On three bare faces of an aluminium sensor hull, between its rear springs, we want a metal lug that takes knocks before the hull does and offers eyes for tie wire up to 2.5 mm, running along the pipe. Each face is 24 mm wide and free for 60 mm of length. Sensors on the neighbouring faces move in and out, so nothing may stand more than 16 mm above the face. The hull has one M4 thread there, usable to a depth of 5 mm. A hand pull on the wire may reach 200 N. The tool runs in water and fuel. Sixty lugs cover a year's build.

With a single screw and a wire that runs lengthwise, a U-shaped block fits well: the screw sits in the base between two arms, and each arm has an eye.

The block is 24.5 mm long, 16 mm wide and 11.5 mm high, which stays inside the face and under the height limit. The base is 5 mm thick. An M4 x 8 countersunk screw, sunk 1 mm into it, reaches 4 mm into the hull, and its head lies below the wire. The arms taper from about 5 mm at the base to 3 mm at the top, with 2.5 mm fillets at the root. The 3 mm eyes lie 8.5 mm above the face, so 200 N acts only 3.5 mm above the base and hardly stresses the arms.

It is milled from 316. The U is profiled with the block on its side, and the eyes are drilled in line in a jig.

CAD program (build123d, mm):

```python
"""Guard bracket."""

from math import acos, hypot, sin, tan
from build123d import *

CLEAR = {2.2: 2.5, 3: 3.4, 4: 4.5}
SUNK_HEAD = {3: 6.8, 4: 9.1}  # countersinks for ISO 10642
GUARD = (24.5, 16, 11.5)
GUARD_BASE = 5
GUARD_GAP = (14, 18.5)
GUARD_FILLET = 2.5
GUARD_HOLE, GUARD_HOLE_Z, GUARD_COUNTERBORE, SCREW_SUNK = 3, 8.5, 10, 1


def contour(corners, closed=True):
    """Steps (point, centre, sense) through corners (x, y). A third number rounds that corner; a line has no centre."""
    steps = []
    for k, (x, y, *radius) in enumerate(corners):
        if not radius or not closed and k in (0, len(corners) - 1):
            steps.append(((x, y), None, 0))
            continue
        here = Vector(x, y)
        back, on = ((Vector(*corners[i % len(corners)][:2]) - here).normalized() for i in (k - 1, k + 1))
        half = acos(back.dot(on)) / 2
        start, end = (here + way * (radius[0] / tan(half)) for way in (back, on))
        centre = here + (back + on).normalized() * (radius[0] / sin(half))
        steps += [((start.X, start.Y), None, 0), ((end.X, end.Y), (centre.X, centre.Y), 1 if on.cross(back).Z > 0 else -1)]
    return [s for k, s in enumerate(steps) if not k or (Vector(*s[0]) - Vector(*steps[k - 1][0])).length > 1e-5]


def outline(corners, plane=Plane.XY):
    """A sketch of the closed contour."""
    steps = contour(corners)
    with BuildSketch(plane) as sketch:
        with BuildLine():
            for (start, _, _), (end, centre, sense) in zip(steps, steps[1:] + steps[:1]):
                if centre:
                    RadiusArc(start, end, -sense * hypot(end[0] - centre[0], end[1] - centre[1]))
                else:
                    Line(start, end)
        make_face()
    return sketch.sketch


def facing(x, way, places):
    """Places (y, z) on the end face at x that looks along way (1 or -1)."""
    return [Pos(x, y, z) * Rot(0, 90 * way, 0) for y, z in places]


GUARD_SLOT = [(-GUARD_GAP[1] / 2, GUARD[2]), (-GUARD_GAP[0] / 2, GUARD_BASE, GUARD_FILLET), (GUARD_GAP[0] / 2, GUARD_BASE, GUARD_FILLET), (GUARD_GAP[1] / 2, GUARD[2])]

with BuildPart() as guard:
    Box(*GUARD, align=(Align.CENTER, Align.CENTER, Align.MIN))
    extrude(outline(GUARD_SLOT, Plane.XZ), GUARD[1], both=True, mode=Mode.SUBTRACT)
    with Locations((0, 0, GUARD_BASE)):
        Hole(GUARD_COUNTERBORE / 2, SCREW_SUNK)
    with Locations((0, 0, GUARD_BASE - SCREW_SUNK)):
        CounterSinkHole(CLEAR[4] / 2, SUNK_HEAD[4] / 2, GUARD_BASE, 90)
    with Locations(facing(0, 1, [(0, GUARD_HOLE_Z)])):
        Hole(GUARD_HOLE / 2)

result = guard.part
```
